Inside a mower's 3 kW blade motor, this part holds the stator, 120 mm across and 36 mm long, and passes up to 300 W of heat to coolant at 1 bar. Heights count from the housing flange's underside: the housing's floor is at -16, its bore is 134 mm up to 9.5, 135.5 from 12 to 49 and 137 above 51.5, two 12 mm coolant ports open at 32, the stator stands from -6 to 30, its windings reach from -14.5 to 38.5 and out to 56 mm radius, and the lid's inside is at 74. The part also carries the shaft's upper bearing, 17 x 40 x 12, from 42 up with a 1.9 mm wave spring above it, and an encoder board on three M3 screws at 24 mm radius, its underside at 62, 3 mm above the magnet on the shaft's end; four M4 screws come up through the floor at 63.5 mm radius, at 45, 135, 225 and 325°, three 5 mm phase leads leave at the top toward the cable entry at 270°, and 400 are needed a year.

Heat must cross as little metal as possible, so the cup's own outside is the wall of the water jacket. A channel from 8 to 39 mm leaves 3.5 mm of aluminium between coolant and stator, which is bonded in. Nearly every surface is round about one axis, so the cup is turned from 6061.

An O-ring of 2.5 mm cord sits in a 2 mm deep groove on each side of the channel. The lower land is 1.5 mm smaller in diameter than the upper. The lower ring thus passes the port holes unsqueezed and is not cut.

A 6 mm end wall carries the bearing's pocket, so stator and bearing share one setting on the lathe. The boss above it ends at 62 mm and takes the encoder board. Three 12 mm holes let the leads out. The odd screw at 325° lets the cup fit one way only, with those holes toward the cable.

The model, in FreeCAD:

```python
"""Stator cup."""

import math

import FreeCAD as App
import Part
from FreeCAD import Vector

PITCH = {3: 0.5, 4: 0.7, 5: 0.8, 6: 1.0, 8: 1.25, 10: 1.5, 12: 1.75}
UP, DOWN = (0, 0, 1), (0, 0, -1)


def polar(r, angle, *z):
    return (r * math.cos(math.radians(angle)), r * math.sin(math.radians(angle)), *z)


def ring_of(r, count, first, *z):
    return [polar(r, first + 360 / count * k, *z) for k in range(count)]


def hole(at, along, d, depth, **more):
    """A drilled hole; depth is that of its full diameter."""
    return {"at": at, "along": along, "d": d, "depth": depth, **more}


def tapped(at, along, d, depth):
    """A tapped hole with depth of thread; it is drilled two and a half pitches deeper."""
    p = PITCH[d]
    return hole(at, along, round(d - p + 0.001, 1), depth + 2.5 * p, tap=d, tap_depth=depth)


PORT_Z = 32
JACKET_R = 67
FLOOR_TOP = -16
TOP_BEARING, TOP_BEARING_Z, WAVE_HIGH = (17, 40, 12), 42, 1.9  # 6203
STATOR_D = 120
STACK = 36
STACK_Z = -6
CUP_TOP, CUP_BOSS_R, CUP_BOSS_TOP, CUP_SCREW_R, LEAD_R = 48, 28, 62, 63.5, 48
CHANNEL_R, CHANNEL, RING_Z, RING_DEEP, RING_W = 63.5, (8, 39), (3, 43.5), 2, 3.3
JACKET_STEP = 0.75
RAMP = 2.5
RING_BORE_R, MOUTH_R = (JACKET_R, JACKET_R + JACKET_STEP), JACKET_R + 2 * JACKET_STEP
ENCODER_SCREW_R = 24


def turned(outline):
    """A round piece about the Z axis, revolved from its (radius, z) outline."""
    points = [Vector(r, 0, z) for r, z in outline]
    face = Part.Face(Part.makePolygon(points + points[:1]))
    solid = face.revolve(Vector(0, 0, 0), Vector(0, 0, 1), 360)
    if solid.Volume < 0:
        solid.reverse()
    return solid


def drill(shape, holes):
    for h in holes:
        r = h["d"] / 2
        wall = [(h["tap"] / 2, 0), (h["tap"] / 2, h["tap_depth"]), (r, h["tap_depth"]), (r, h["depth"])] if "tap" in h else [(r, 0), (r, h["depth"])]
        tool = turned([(0, -0.5), (wall[0][0], -0.5), *wall[1:], (0, h["depth"] + 0.6 * r)])
        tool.Placement = App.Placement(Vector(*h["at"]), App.Rotation(Vector(0, 0, 1), Vector(*h["along"])))
        shape = shape.cut(tool)
    return shape


CUP_SCREWS = [polar(CUP_SCREW_R, a) for a in (45, 135, 225, 325)]  # one is out of step: the cup fits only with its lead holes toward the cable entry
CUP_LOW_R, CUP_R = (r - 0.03 for r in RING_BORE_R)
STACK_TOP, POCKET_TOP = STACK_Z + STACK, TOP_BEARING_Z + TOP_BEARING[2] + WAVE_HIGH
CUP_INSIDE = [(STATOR_D / 2 + 0.5, FLOOR_TOP), (STATOR_D / 2 + 0.03, FLOOR_TOP + 1), (STATOR_D / 2 + 0.03, STACK_TOP), (STATOR_D / 2 - 2.5, STACK_TOP), (STATOR_D / 2 - 2.5, TOP_BEARING_Z),
              (TOP_BEARING[1] / 2 + 0.6, TOP_BEARING_Z), (TOP_BEARING[1] / 2 + 0.01, TOP_BEARING_Z + 0.6), (TOP_BEARING[1] / 2 + 0.01, POCKET_TOP), (15, POCKET_TOP), (15, CUP_BOSS_TOP)]
CUP_OUTSIDE = [(CUP_LOW_R - 0.7, FLOOR_TOP), (CUP_LOW_R, FLOOR_TOP + 1.5), (CUP_LOW_R, PORT_Z - RAMP), (CUP_R, PORT_Z), (CUP_R, CUP_TOP)]
CUP_CROWN = [(CUP_BOSS_R - 0.5, CUP_BOSS_TOP), (CUP_BOSS_R, CUP_BOSS_TOP - 0.5), (CUP_BOSS_R, CUP_TOP), (CUP_R, CUP_TOP)]
CUP_GROOVES = [(CHANNEL_R, *CHANNEL)] + [(r - RING_DEEP, z - RING_W / 2, z + RING_W / 2) for r, z in zip(RING_BORE_R, RING_Z)]
ENCODER_SCREWS = ring_of(ENCODER_SCREW_R, 3, 90)
CUP_HOLES = [tapped((*p, FLOOR_TOP), UP, 4, 11) for p in CUP_SCREWS] + [tapped((*p, CUP_BOSS_TOP), DOWN, 3, 7.5) for p in ENCODER_SCREWS] + [hole((x, -LEAD_R + 2, CUP_TOP), DOWN, 12, 7) for x in (-14, 0, 14)]

cup = turned(CUP_INSIDE + CUP_CROWN + CUP_OUTSIDE[-2::-1])
for r, low, high in CUP_GROOVES:  # the water jacket and its two O-rings
    cup = cup.cut(turned([(r, low), (MOUTH_R, low), (MOUTH_R, high), (r, high)]))
cup = drill(cup, CUP_HOLES)

result = cup
Part.show(result)
```
